We need the part that carries the free rear axle of a small crawling toy, 50,000 a year.

It hangs under the rear end of a plywood spine 20 mm wide. Datum: the spine's underside and rear end. The axle is a 1.8 mm steel wire running across the body, 15 mm below the underside and 5 mm ahead of the rear end. It must turn freely at up to about 120 rpm. Soft collars on the wire sit with their inner faces 20.5 mm apart.

The spine has two countersunk 2.2 mm holes, 10 mm apart across the body and 5 mm ahead of its rear end. Their 2 × 12 wood screws reach 8.2 mm below the underside.

The floor is 14.5 mm below the axle. In use the axle pushes up with 0.6 N; a careless hand makes that 25 N. It runs dry, indoors, and nobody will oil it.

At 0.6 N over 1.8 × 20 mm the axle presses with 0.02 MPa, and with 0.7 MPa under a 25 N hand. Bare pine can be the bearing, with no bush to buy or fit.

The block is sawn from 20 × 10 mm strip, 20 mm long, with the grain upright. The width leaves 0.25 mm to each collar. A 2.3 mm cross hole gives the wire 0.5 mm of clearance, so it still turns if the wood swells a little. It lies 5 mm from the lower end, leaving 3.85 mm of wood below it and 9.5 mm down to the floor with the body level.

Two 1.3 mm pilots, 10 mm apart, keep the screws from splitting a block only 10 mm thick. They are 10 mm deep, past the screws' tips, and end 3.85 mm above the axle hole. The screws hold in end grain, which is weaker than side grain; I accept that, since the working load pushes the block against the spine.

CAD program (OpenSCAD, mm):

```openscad
// Tail block. The origin is the middle of the axle hole, 15 below the spine's underside and 5 ahead of its rear end; z points up.

$fn = 96;

eps = 0.01;

shaft_bore_d = 1.8;
wire_d = shaft_bore_d;
spine_w = 20;
block_t = 10;
block_edge_r = 0.5;
tail_w = spine_w;
tail_l = 20;
cross_hole_d = wire_d + 0.5;  // bearing for the axle
cross_hole_end = 5;
screw_pitch = 10;
pilot_d = 1.3;
pilot_depth = 10;

// A length of pine strip, grain along z, with the cross hole on the x axis.
module block(width, length) {
    difference() {
        translate([0, 0, -cross_hole_end])
            linear_extrude(length)
                offset(r = block_edge_r)
                    square([width - 2 * block_edge_r, block_t - 2 * block_edge_r], center = true);
        rotate([0, 90, 0])
            cylinder(d = cross_hole_d, h = width + 2 * eps, center = true);
    }
}

difference() {
    block(tail_w, tail_l);
    for (x = [-screw_pitch / 2, screw_pitch / 2])
        translate([x, 0, tail_l - cross_hole_end - pilot_depth])
            cylinder(d = pilot_d, h = pilot_depth + eps);
}
```
